Thin plastic tubes, 34 mm across and 231.5 mm long, hold firework effects on an aircraft, and this part joins one tube to its rack; an aircraft has eight, so 800 are made a year. The rack offers a pocket 37.6 mm square and 1.5 mm deep, with a 2.5 mm floor through which two 2.9 × 9.5 mm tapping screws come up at opposite corners, 14.8 mm from the axis in both directions, on one diagonal in some places and on the other in the rest. The tube must stay open at its lower end, and in a 3 g manoeuvre it tips the joint with 0.4 N m, outdoors and in light rain.

A 1 mm tube wall cannot take screws, so the tube is bonded into a socket and the socket's square base is screwed down. The socket is 34.3 mm across and runs right through, 18.5 mm long. That gives the adhesive almost 2,000 mm² and leaves the tube's end open.

The base is 37 mm square, so the pocket stops it from turning. Pilot holes lie in all four corners although only two are used, and so one shape fits either diagonal. They are 7.5 mm deep for the 7 mm of screw that comes through the floor. Tipping about the foot's edge, one screw takes 0.4 N m / 33 mm = 12 N.

Above the base the square blends over 14 mm into a thin, almost round collar, so the stiffness fades gradually into the tube. PA12 is printed upright, which keeps the socket round. It must be a flame-retardant grade, as for the rack: plain PA12 burns on once sparks or a failed effect have lit it.

The model, in build123d:

```python
"""Tube foot. A square that blends into the tube; it stands on z = 0."""

from build123d import *

LEAD_IN = 0.4
PLAY = 0.3
WHITE_D = 34
WHITE_FOOT, WHITE_FOOT_H, WHITE_BLEND, WHITE_SINK, WHITE_LIP = 37, 3, 14, 1.5, 0.8
WHITE_SCREWS, WHITE_PILOT = 29.6, 2.3


def corners(dx, dy, x=0, y=0):
    return [(x + i * dx / 2, y + j * dy / 2) for j in (-1, 1) for i in (-1, 1)]


def hanging(points, z):
    return [Pos(x, y, z) * Rot(180, 0, 0) for x, y in points]


DOWN = (Align.CENTER, Align.CENTER, Align.MAX)


def bore(places, d, depth):
    """Holes into the piece in hand, down each place's z axis."""
    with Locations(*places):
        Cylinder(d / 2, depth, align=DOWN, mode=Mode.SUBTRACT)


def mouth(places, d):
    """The lead-in of a bore."""
    with Locations(*places):
        Cone(d / 2 - LEAD_IN, d / 2 + LEAD_IN, 2 * LEAD_IN, align=DOWN, mode=Mode.SUBTRACT)


socket, square_h = WHITE_D + PLAY, WHITE_SINK + WHITE_FOOT_H
neck, top = socket + 2 * WHITE_LIP, square_h + WHITE_BLEND
with BuildPart() as foot:
    with BuildSketch():
        RectangleRounded(WHITE_FOOT, WHITE_FOOT, 1)
    extrude(amount=square_h)
    with BuildSketch(Plane.XY.offset(square_h)):
        RectangleRounded(WHITE_FOOT, WHITE_FOOT, 1)
    with BuildSketch(Plane.XY.offset(top)):
        RectangleRounded(neck, neck, neck / 2 - 0.3)
    loft()
    bore([Pos(0, 0, top)], socket, top)
    mouth(hanging([(0, 0)], 0), socket)
    bore(hanging(corners(WHITE_SCREWS, WHITE_SCREWS), 0), WHITE_PILOT, 7.5)

result = foot.part
```
